A welding robot arm works from a stand 600 mm high, and this part joins the stand's two 16 mm plates: a 450 mm square foot on the floor and a 380 mm square top whose underside is 584 mm up, both centred on the arm's turning axis. Four M16 bolts on a 300 mm square end in the top plate, and floor anchors on a 380 mm square need room for a spanner. The arm's starts and stops put up to 2,100 N·m of tilt and 684 N·m of twist into the stand, yet bending here should move the wrist, 1.4 m out, by no more than 0.2 mm; 3,000 are needed a year for dusty workshops.

Stiffness decides this part, not strength. I use standard DN 300 pipe in S235, 324 mm outside with a 6 mm wall, sawn square to 568 mm to fill the gap between the plates.

Its section modulus is 468,000 mm³, so 2,100 N·m gives only 4.5 MPa. Its second moment is 75.8 million mm⁴, and it bends by 2.1×10⁶ × 568 / (210,000 × 75.8×10⁶) = 0.075 mrad, or 0.1 mm at the wrist. A 168 mm pipe with the same wall would move it 0.8 mm.

The pipe's skin lies 162 mm from the axis. The M16 bolts are at 212 mm and the anchors at 269 mm, so both stay clear of it and of the welds. A round closed section takes tilt equally well whichever way the arm points. Stock pipe needs nothing but two saw cuts, then welding to both plates and paint with the finished stand.

The model, in build123d:

```python
"""Pedestal column."""

import math
from collections import namedtuple
from build123d import *

PEDESTAL_H = 600
LEAD_IN = 0.5  # chamfer at the mouth of a seat
PITCH = {3: 0.5, 4: 0.7, 5: 0.8, 6: 1, 8: 1.25, 10: 1.5, 12: 1.75, 14: 2, 16: 2}
DRILL_POINT = 0.18  # of its diameter, at 140 degrees
CENTRE = [(0, 0)]
CUT = Mode.SUBTRACT


def point(axis, level, u, v):
    """A point at a level along an axis; u and v are the other two coordinates, in the order x, y, z."""
    return Vector({"X": (level, u, v), "Y": (u, level, v), "Z": (u, v, level)}[axis[-1]])


def heading(way):
    return point(way, -1 if way[0] == "-" else 1, 0, 0)


def around(axis, at=(0, 0)):
    return Axis(point(axis, 0, *at), heading(axis))


def corners(points):
    """Each corner with the directions into and out of it, and its radius (a chamfer, if negative)."""
    flat = [Vector(p[0], p[1]) for p in points]
    for k, p in enumerate(points):
        yield flat[k], (flat[k] - flat[k - 1]).normalized(), (flat[(k + 1) % len(flat)] - flat[k]).normalized(), p[2] if len(p) > 2 else 0


def sketch(points, axis="Z", level=0):
    """The face inside corners (u, v, radius), looking along the axis."""
    runs = []
    for p, a, b, r in corners(points):
        half = math.radians(a.get_angle(b)) / 2
        back = r * math.tan(half) if r > 0 else -r
        crown = [p + (b - a).normalized() * r * (1 / math.cos(half) - 1)] if r > 0 else []
        runs.append([point(axis, level, q.X, q.Y) for q in ([p - a * back, *crown, p + b * back] if r else [p])])
    edges = []
    for run, following in zip(runs, runs[1:] + runs[:1]):
        if len(run) > 1:
            edges.append(Edge.make_three_point_arc(*run) if len(run) == 3 else Edge.make_line(*run))
        if (following[0] - run[-1]).length > 1e-6:
            edges.append(Edge.make_line(run[-1], following[0]))
    face = Face(Wire(edges))
    return face if face.normal_at().dot(heading(axis[-1])) > 0 else -face


def section(profile, axis="Z", at=(0, 0)):
    """Half the section of a round body, from corners (radius, level along the axis, corner radius)."""
    radial = point(axis, 0, 1, 0)
    return Plane(point(axis, 0, *at), x_dir=radial, z_dir=radial.cross(heading(axis[-1]))) * sketch(profile)


def ring(bore, outside, low, high, edge=0):
    return [(bore / 2, low), (outside / 2, low, edge), (outside / 2, high, edge), (bore / 2, high)]


Pocket = namedtuple("Pocket", "name way top floor outline")
Bore = namedtuple("Bore", "name way top floor d at cored fit", defaults=(CENTRE, 0, False))  # fit: H7, with a lead-in
Spigot = namedtuple("Spigot", "name way top floor d outside at fit", defaults=(CENTRE, True))  # a round left standing
Drill = namedtuple("Drill", "name way top floor d at")


def cutters(cut):
    """What a feature takes away."""
    out = -1 if cut.way[0] == "-" else 1
    if isinstance(cut, Pocket):
        return [Solid.extrude(sketch(cut.outline, cut.way, cut.floor), heading(cut.way) * abs(cut.top - cut.floor))]
    r = cut.d / 2
    if isinstance(cut, Spigot):
        nose = [(r - LEAD_IN, cut.top), (r, cut.top - out * LEAD_IN)] if cut.fit else [(r, cut.top)]
        profile = [*nose, (r, cut.floor), (cut.outside / 2, cut.floor), (cut.outside / 2, cut.top)]
        return [Solid.revolve(section(profile, cut.way, p), 360, around(cut.way, p)) for p in cut.at]
    if isinstance(cut, Bore):
        mouth = [(r + LEAD_IN, cut.top), (r, cut.top - out * LEAD_IN)] if cut.fit else [(r, cut.top)]
        profile = [*mouth, (r, cut.floor), (0, cut.floor)]
    elif isinstance(cut, Drill):
        profile = [(r, cut.top), (r, cut.floor), (0, cut.floor - out * DRILL_POINT * cut.d)]
    else:
        pitch = cut.pitch or PITCH[cut.d]
        core, end = cut.d - pitch, cut.floor - out * 2 * pitch
        profile = [(r, cut.top), (r, cut.floor), (core / 2, cut.floor), (core / 2, end), (0, end - out * DRILL_POINT * core)]
    tool = Solid.revolve(section([(0, cut.top), *profile], cut.way), 360, around(cut.way))
    return [Pos(point(cut.way, 0, *p)) * tool for p in cut.at]


def machine(cuts, place=Pos()):
    """Cuts the features from the part being built."""
    if cuts:
        add([place * tool for cut in cuts for tool in cutters(cut)], mode=CUT, clean=False)


PLATE_T = 16
COLUMN_D = 324
COLUMN_WALL = 6
profile = ring(COLUMN_D - 2 * COLUMN_WALL, COLUMN_D, PLATE_T, PEDESTAL_H - PLATE_T)
cuts = ()

with BuildPart() as piece:
    revolve(section(profile))
    machine(cuts)

result = piece.part
```
